Inside a blotting cassette, a 100 x 100 mm gel with its membrane and papers must be pressed flat between two perforated plates while current passes through.
- The shut plates are 6 mm apart. The stack between them is 1.25 to 4 mm thick, depending on the gel.
- The part fills what is left, in equal layers on both sides. Users may leave layers out for thick gels.
- Each layer should be squeezed by at least 20%. Around 30 N in all is what the plates are built for.
- Ribs on the plates leave a width of 104 mm. The layers stand on a strip, and a boss hangs into the gap 100.1 mm above it.
- It must soak up buffer fully and let ions through, at 4 to 45 °C, and be rinsed and dried many times.
- Sixteen go into each tank: 32,000 a year.

The pad is both spring and wick, so it has to be open-cell. Polyether urethane foam stands up to warm buffer and many rinses, where the polyester kind slowly breaks down in water. It is bought on the roll, and a steel-rule die cuts the outline in one stroke.

The thickness is 1.5 mm. With the thinnest stack, four pads share 4.75 mm and are squeezed to 1.19 mm, or 21%. With the thickest, one pad a side is squeezed to 1.0 mm, a third. At a third I estimate 3 kPa, which over the gel's 100 x 100 mm gives 30 N, with the plates' holes counted as solid. Stacks of 3 to 3.6 mm squeeze four pads to half or less, above 30 N, so the foam's stiffness must be measured.

The pad is 103 mm wide, so it covers the gel with 1.5 mm to spare on each side and has 0.5 mm of play to the ribs. Its height equals the gel's, 100 mm, which stops just under the boss. The corners have a 2 mm radius, which suits the die and leaves no tips to tear.

The model, in build123d:

```python
"""Pad. Open-cell polyether urethane sponge, drawn free: squeezed by a third it presses with 3 kPa. A 3 mm gel takes one a side."""

from build123d import *

GEL = 100
PAD_W, PAD_T, PAD_R = 103, 1.5, 2

with BuildPart() as pad:
    with BuildSketch():
        RectangleRounded(PAD_W, GEL, PAD_R)
    extrude(amount=PAD_T / 2, both=True)

result = pad.part
```
